Please design the cross for a bracelet. It lies lengthwise in the band, so a chain pulls on each end of its long bar with up to 15 N. The end links are 0.3 mm wire with an opening 0.7 mm wide and 1.1 mm long; they are opened to hang them in, and must roll freely.

Both bars carry round brilliants of 1.2 mm. From the girdle's lower edge the pavilion is 0.52 mm deep, and above it come a 0.04 mm girdle and a 0.18 mm crown. Stones are at most 0.3 mm apart and must survive daily washing. The back lies on the skin, where no stone may touch.

Stay within 20 by 11.5 mm, joints to the chain included, and 4.5 mm thick. The finish is silver in colour, with no lead and no nickel. We make 10,000 a year.

Small seats, prongs and chain joints in one piece point to lost-wax casting. Phosphor bronze, silver plated, avoids lead and nickel.

Stones at a 1.35 mm pitch stand 0.15 mm apart: ten along the long bar and three in each arm. The cross is 14.2 by 10.05 mm, with bars 1.4 mm wide and 1.4 mm deep. A conical seat centres each stone and keeps its point 0.98 mm above the back. Neighbouring stones share prongs, pressed into 0.56 mm beads that lap about 0.13 mm over the girdles, so no glue is needed.

An eye of 0.45 mm wire at each end passes through the link's 0.7 mm opening, and its own 0.5 mm opening takes the 0.3 mm link wire. The foot eye lies flat in the die's parting; the head eye stands on edge. With eyes the length is 17.5 mm. At 15 N the bow of an eye, taken as part of a ring of 0.475 mm radius, bends with 15 × 0.475 / π = 2.3 N·mm, which is about 250 MPa in 0.45 mm wire. Cast phosphor bronze yields at around 150 MPa, so a set is to be expected, and a pull test must show that it stays slight and that the links still roll. The back is flat, with 0.15 mm rounded edges for the skin.

The model, in FreeCAD:

```python
"""Cross. As set: each prong is pressed into a bead over the girdles beside it."""

import FreeCAD as App
import Part
from FreeCAD import Vector

STONE_D, TABLE_D = 1.2, 0.66
CROWN_H, GIRDLE_H, PAVILION_H = 0.18, 0.04, 0.52
PITCH = 1.35
HEAD_STONES, FOOT_STONES, ARM_STONES = 3, 7, 3
ARM_FIRST = 1.3  # to an arm's first stone
BAR_W, BAR_END, BAR_R = 1.4, 0.35, 0.3  # width, metal beyond the last prongs, corners
BAR_H, BACK_R = 1.4, 0.15
GIRDLE_Z = BAR_H + 0.1
DIMPLE_D, DIMPLE_Z = 0.6, 0.9  # blind pilot hole under each seat
PRONG_D, PRONG_PAIR = 0.5, 0.66  # pair: from centre to centre, across the bar
BEAD_D, BEAD_Z = 0.56, GIRDLE_Z + 0.12
EYE_WIRE, EYE_W = 0.45, 1.4
EYE_L, EYE_OUT = 1.9, 1.65  # out: how far it stands from the bar's end
HEAD_EYE_ROLL, FOOT_EYE_ROLL = 90, 0  # the foot's eye lies flat, in the parting of the die
HEAD_X, FOOT_X = -HEAD_STONES * PITCH - BAR_END, FOOT_STONES * PITCH + BAR_END
ARM_Y = ARM_FIRST + (ARM_STONES - 0.5) * PITCH + BAR_END
STONES = [((i + 0.5) * PITCH, 0) for i in range(-HEAD_STONES, FOOT_STONES)]
STONES += [(0, arm * (ARM_FIRST + i * PITCH)) for arm in (1, -1) for i in range(ARM_STONES)]
PRONGS = [(i * PITCH, side * PRONG_PAIR / 2) for i in range(-HEAD_STONES, FOOT_STONES + 1) for side in (1, -1)]
PRONGS += [(side * PRONG_PAIR / 2, arm * (ARM_FIRST + (i - 0.5) * PITCH))
           for arm in (1, -1) for i in range(ARM_STONES + 1) for side in (1, -1)]

EYE_MID = EYE_OUT - EYE_L / 2

ORIGIN, X_AXIS, Z_AXIS = Vector(0, 0, 0), Vector(1, 0, 0), Vector(0, 0, 1)


def bent_wire(wire, length, width):
    """A closed eye of round wire, lying flat; it is cast, without a seam."""
    side, bow = (length - width) / 2, (width - wire) / 2
    section = Part.Face(Part.Wire(Part.Circle(Vector(-side, -bow, 0), X_AXIS, wire / 2).toShape()))
    straight = section.extrude(Vector(2 * side, 0, 0))
    bend = section.translated(Vector(2 * side, 0, 0)).revolve(Vector(side, 0, 0), Z_AXIS, 180)
    return straight.multiFuse([
        bend,
        straight.rotated(ORIGIN, Z_AXIS, 180),
        bend.rotated(ORIGIN, Z_AXIS, 180),
    ])


def stone_seat():
    """The room that a stone takes, with the dimple under it."""
    r, top = STONE_D / 2, GIRDLE_H + CROWN_H
    dimple_r, dimple_z = DIMPLE_D / 2, DIMPLE_Z - GIRDLE_Z
    profile = Part.makePolygon([
        Vector(0, 0, dimple_z),
        Vector(dimple_r, 0, dimple_z),
        Vector(dimple_r, 0, -PAVILION_H * (1 - dimple_r / r)),
        Vector(r, 0, 0),
        Vector(r, 0, GIRDLE_H),
        Vector(TABLE_D / 2, 0, top),
        Vector(0, 0, top),
        Vector(0, 0, dimple_z),
    ])
    return Part.Face(profile).revolve(ORIGIN, Z_AXIS, 360)


def cross_frame():
    """The bars and their eyes, without seats or prongs."""
    eye = bent_wire(EYE_WIRE, EYE_L, EYE_W)
    head_eye = eye.rotated(ORIGIN, X_AXIS, HEAD_EYE_ROLL).translated(Vector(HEAD_X - EYE_MID, 0, BAR_H / 2))
    foot_eye = eye.rotated(ORIGIN, X_AXIS, FOOT_EYE_ROLL).translated(Vector(FOOT_X + EYE_MID, 0, BAR_H / 2))
    bar = Part.makeBox(FOOT_X - HEAD_X, BAR_W, BAR_H, Vector(HEAD_X, -BAR_W / 2, 0))
    arms = Part.makeBox(BAR_W, 2 * ARM_Y, BAR_H, Vector(-BAR_W / 2, -ARM_Y, 0))
    bars = bar.fuse(arms).removeSplitter()
    corners = [e for e in bars.Edges if e.BoundBox.ZLength > BAR_H / 2]
    bars = bars.makeFillet(BAR_R, corners)
    back = [e for e in bars.Edges if e.BoundBox.ZMax < BAR_H / 2]
    bars = bars.makeFillet(BACK_R, back)
    return bars.multiFuse([head_eye, foot_eye]).removeSplitter()


frame, seat = cross_frame(), stone_seat()
prong = Part.makeCylinder(PRONG_D / 2, BEAD_Z - BAR_H, Vector(0, 0, BAR_H)).fuse(
    Part.makeSphere(BEAD_D / 2, Vector(0, 0, BEAD_Z))
)
prongs = [prong.translated(Vector(x, y, 0)) for x, y in PRONGS]
seats = [seat.translated(Vector(x, y, GIRDLE_Z)) for x, y in STONES]

result = frame.multiFuse(prongs).removeSplitter().cut(seats).removeSplitter()
Part.show(result)
```
